A robot's wrist motor has its encoder at one end, and the housing there needs a lid. Two leads for the next joint leave through it. Heights are from the housing's seat, outward.

- Housing: 62 mm bore, six M3 threads on a 68 mm circle, the first at 30 degrees. The seat is 79 mm wide.
- Encoder: 24 mm across, on the axis, reaching 3 mm past the seat.
- Swivelling conduit elbow: M16 x 1.5 thread, 5 mm long, 19 mm from the axis toward the forearm. A bush on its inner end is 13 mm across and stands 1.2 mm inside the thread. Outside, the elbow rises 18.5 mm.
- When the arm folds, another link passes 34 mm from the seat.
- Coolant splash; sealant is allowed on the joint.
- 300 a year.

Height is the scarce thing. The passing link leaves 34 − 18.5 = 15.5 mm for the lid, and the encoder takes 3 of that from inside. The cap is 10 mm high, which leaves 5.5 mm to the link.

Its end wall is 5 mm thick, the full length of the elbow's thread. Thin sheet could not hold that thread without a nut, and the cap's side is in a nut's way: the corners of one 20 mm across flats reach 19 + 11.5 = 30.5 mm from the axis, and the side stands at about 30. So the cap is turned from 6061 bar, then drilled and tapped on the mill.

The inside face lies at 5 mm, 2 mm above the encoder. The bush ends 0.8 mm above the encoder's top and 0.5 mm to its side. A 2 mm spigot, 61.9 mm across, centres the cap in the housing. The rim is 74 mm wide and 3 thick, for six M3 screws. The inside widens from 56 mm at the top to 59 at the seat.

The part in CadQuery (millimetres):

```python
"""Wrist cap."""

import cadquery as cq

LEAD = 0.5  # lead-in chamfer
CLEAR = {2.5: 2.9, 3: 3.4, 4: 4.5, 5: 5.5, 6: 6.6, 8: 9, 12: 13.5}

SWIVEL_THREAD, SWIVEL_STUB = 16, 5  # the thin conduit's elbow on the wrist cap
CAP_D = 74
CAP_BORE = 62
CAP_RIM, CAP_HIGH, CAP_OUTLET = 3, 10, (19, 0)
CAP_SPIGOT = (CAP_BORE - 0.1) / 2

# (radius, z)
CAP_PROFILE = [
    (29.5, -2 + 0.3),
    (29.5 + 0.3, -2),
    (CAP_SPIGOT - LEAD, -2),
    (CAP_SPIGOT, -2 + LEAD),
    (CAP_SPIGOT, 0),
    (CAP_D / 2, 0),
    (CAP_D / 2, CAP_RIM - LEAD),
    (CAP_D / 2 - LEAD, CAP_RIM),
    (61.5 / 2, CAP_RIM),
    (30, CAP_HIGH),
    (0, CAP_HIGH),
    (0, CAP_HIGH - SWIVEL_STUB),
    (28, CAP_HIGH - SWIVEL_STUB),
    (29.5, 0),
]

cap = cq.Workplane("XZ").polyline(CAP_PROFILE).close().revolve(360, (0, 0), (0, 1))

# housing screws
cap = (
    cap.copyWorkplane(cq.Workplane("XY", origin=(0, 0, CAP_RIM)))
    .polarArray(68 / 2, 30, 360, 6)
    .hole(CLEAR[3])
)

# conduit elbow
cap = (
    cap.copyWorkplane(cq.Workplane("XY", origin=(0, 0, CAP_HIGH)))
    .pushPoints([CAP_OUTLET])
    .hole(SWIVEL_THREAD)
)

result = cap
```
